The rear wall of a small blower's scroll housing carries the motor and its 280 mm wheel, 5.3 kg together, which stick out forward from it on a level axis. From that axis, the rolled scroll wall's inner faces lie 206 mm to the right, 188 below, 170 to the left and 152 above, with a 159 mm radius at the upper left, and the outlet's flange sits at 172 above; the motor has a 40 mm boss and four M6 threads on an 80 mm circle, takes 400 W at 2,750 rpm with 2.2 times its running torque at start, and must earth the housing. About 60 mm in front of the plate the wheel runs 3 mm clear of a fixed inlet ring, the height left for the plate is 371 mm if the blower is to pass its service opening, and 800 are built each year.

Everything that turns hangs from this plate, so it must hold the axis true. I cut it flat from 2.0 mm DC01 steel; that is (2.0 / 1.5)³ = 2.4 times as stiff as 1.5 mm, which helps to keep the wheel off the inlet ring. It is painted with the welded housing, except where the motor sits, because bare metal there makes the earth contact.

The outline is a 392 x 368 mm rectangle, within the 371 mm allowed. It stands about 7 mm outside the scroll wall at both sides and below, enough for a weld from outside. The upper left corner is rounded to 159 mm, like the wall it follows, and the straight top edge at 172 mm carries the outlet's flange.

A 40.4 mm hole centres the motor by its boss, with 0.2 mm all round. Four 6.6 mm holes take its screws, for which starting is a light load: the torque is at most 2.2 x 400 / 288 = 3.1 N m, or 3.1 / (4 x 0.04) = 19 N a screw.

CAD program (build123d, mm):

```python
"""Scroll back."""

import math
from build123d import *

PLATE = 2.0
CLEAR = {3: 3.4, 4: 4.5, 5: 5.5, 6: 6.6, 8: 9, 10: 12}  # clearance holes


def circle(d, count, start=45):
    return [(d / 2 * math.cos(a), d / 2 * math.sin(a)) for a in (math.radians(start + 360 * k / count) for k in range(count))]


SCROLL_SIDES = (206, 188, 170, 152)  # axis to the wrap: outlet side, bottom, far side, top
SCROLL_RADII = (195, 177, 159, 10)  # the last is the tongue
SCROLL_RIM = 8
OUTLET_Y = 172
SCROLL_MID = (SCROLL_SIDES[0] - SCROLL_SIDES[2]) / 2
SCROLL_FOOT = SCROLL_SIDES[1] + SCROLL_RIM
MOTOR_BOSS = 40
MOTOR_SCREWS = circle(80, 4)
MIDDLE = [(0, 0)]


def holes(d, spots=MIDDLE, on=Plane.XY, reach=5):
    with Locations(*[on.location * Pos(*spot) for spot in spots]):
        Cylinder(d / 2, 2 * reach, mode=Mode.SUBTRACT)


def scroll_plate(t, z):
    right, _, left, _ = SCROLL_SIDES
    with BuildSketch(Plane.XY.offset(z)) as outline:
        with Locations((SCROLL_MID, (OUTLET_Y - SCROLL_FOOT) / 2)):
            Rectangle(left + right + 2 * SCROLL_RIM, OUTLET_Y + SCROLL_FOOT)
        fillet(outline.vertices().group_by(Axis.Y)[-1].sort_by(Axis.X)[0], SCROLL_RADII[2])
    extrude(outline.sketch, t)


with BuildPart() as back:
    scroll_plate(PLATE, -PLATE)
    holes(MOTOR_BOSS + 0.4)
    holes(CLEAR[6], MOTOR_SCREWS)

result = back.part
```
